12,000 motor shafts a year are needed for small aircraft whose propellers are pulled off and replaced often. Heights are from the motor's mounting face: two ball bearings of 1.5 mm bore, which may be 0.008 mm under size, sit between 0 and 6 mm; a 0.2 mm shim lies on the upper one; a rotor bell with a 2.00 mm bore is pressed on from 6.2 to 7.7 mm; above it a propeller hub 5 mm high has a 1.49 mm bore. Below the lower bearing go a second 0.2 mm shim and a 0.3 mm E-clip for a 1.2 mm groove, with 0.05 mm end float, in a recess 1.7 mm deep. The propeller pulls up with 1 N and takes 5 mN m.

Three fits on one thin pin decide this part. I turn it from 420 stainless, harden it, then grind the fits, so that repeated propeller changes don't score it.

The journal is 1.492 mm and slides through even the smallest bearing. The bell's seat is 2.01 mm, a 0.01 mm press. The propeller's end is 1.5 mm, also 0.01 mm over its bore, and stops at 12.5 mm, just inside the hub. Nothing below the bell's seat is thicker than the journal, so the shaft drops through both bearings with the bell already fitted.

The groove is 1.2 mm in diameter and runs from -0.55 to -0.05 mm. The clip bears on its lower edge, which leaves room above the clip for the shim and the 0.05 mm float. The shaft ends at -1.6 mm, 0.1 mm inside the recess. Stress is low: 16 x 5 / (π x 1.5³) = 7.5 MPa in torsion.

The part in build123d (millimetres):

```python
"""Shaft."""

import math
from build123d import *

SHAFT_D, SHAFT_BOTTOM, SHAFT_TOP, SHAFT_CHAMFER = 1.5, -1.6, 12.5, 0.2
SLIP = 0.008  # ISO 492 lets a bearing's bore be this much under size; the journal slides through any of them
JOURNAL_D = SHAFT_D - SLIP
BELL_BORE, PRESS = 2, 0.01  # the seat in the bell is as large as the smallest reamer
SEAT_D = BELL_BORE + PRESS
GROOVE_D, GROOVE_W = 1.2, 0.5  # for DIN 6799 1.2; as wide as the narrowest blade
CLIP_T = 0.3
SHIM_T = 0.2
END_FLOAT = 0.05
TUBE_TOP = 6.0
LEAD_IN = 0.1
BELL_UNDER = TUBE_TOP + SHIM_T
BELL_TOP = 7.7


def rounded(corners):
    """The face inside corners (x, y, radius)."""
    edges, ends = [], []
    for before, (x, y, *r), after in zip([corners[-1], *corners], corners, [*corners[1:], corners[0]]):
        at = Vector(x, y)
        a, b = (Vector(*before[:2]) - at).normalized(), (Vector(*after[:2]) - at).normalized()
        half, r = math.radians(a.get_angle(b)) / 2, r[0] if r else 0
        ends.append((at + a * (r / math.tan(half)), at + b * (r / math.tan(half))))
        if r:
            edges.append(Edge.make_three_point_arc(ends[-1][0], at + (a + b).normalized() * (r / math.sin(half) - r), ends[-1][1]))
    edges += [Edge.make_line(p[1], q[0]) for p, q in zip(ends, [*ends[1:], ends[0]]) if (p[1] - q[0]).length > 1e-6]
    face = Face(Wire(edges))
    return face if face.normal_at().Z > 0 else -face


def spun(profile):
    """Revolves corners (r, z, radius) about Z."""
    with BuildPart(mode=Mode.PRIVATE) as part:
        with BuildSketch(Plane.XZ) as section:
            add(rounded(profile))
        revolve(section.sketch, axis=Axis.Z)
    return part.part


GROOVE_Z = -END_FLOAT - SHIM_T - CLIP_T
SEAT = [(JOURNAL_D / 2, BELL_UNDER), (SEAT_D / 2, BELL_UNDER), (SEAT_D / 2, BELL_TOP - 2 * LEAD_IN), (SEAT_D / 2 - LEAD_IN, BELL_TOP - LEAD_IN), (SHAFT_D / 2, BELL_TOP - LEAD_IN)]

r, j, g, c = SHAFT_D / 2, JOURNAL_D / 2, GROOVE_D / 2, SHAFT_CHAMFER
with BuildPart() as part:
    add(spun([(0, SHAFT_BOTTOM), (r - c, SHAFT_BOTTOM), (j, SHAFT_BOTTOM + c), (j, GROOVE_Z), (g, GROOVE_Z), (g, GROOVE_Z + GROOVE_W), (j, GROOVE_Z + GROOVE_W),
              *SEAT, (r, SHAFT_TOP - c), (r - c, SHAFT_TOP), (0, SHAFT_TOP)]))

result = part.part
```
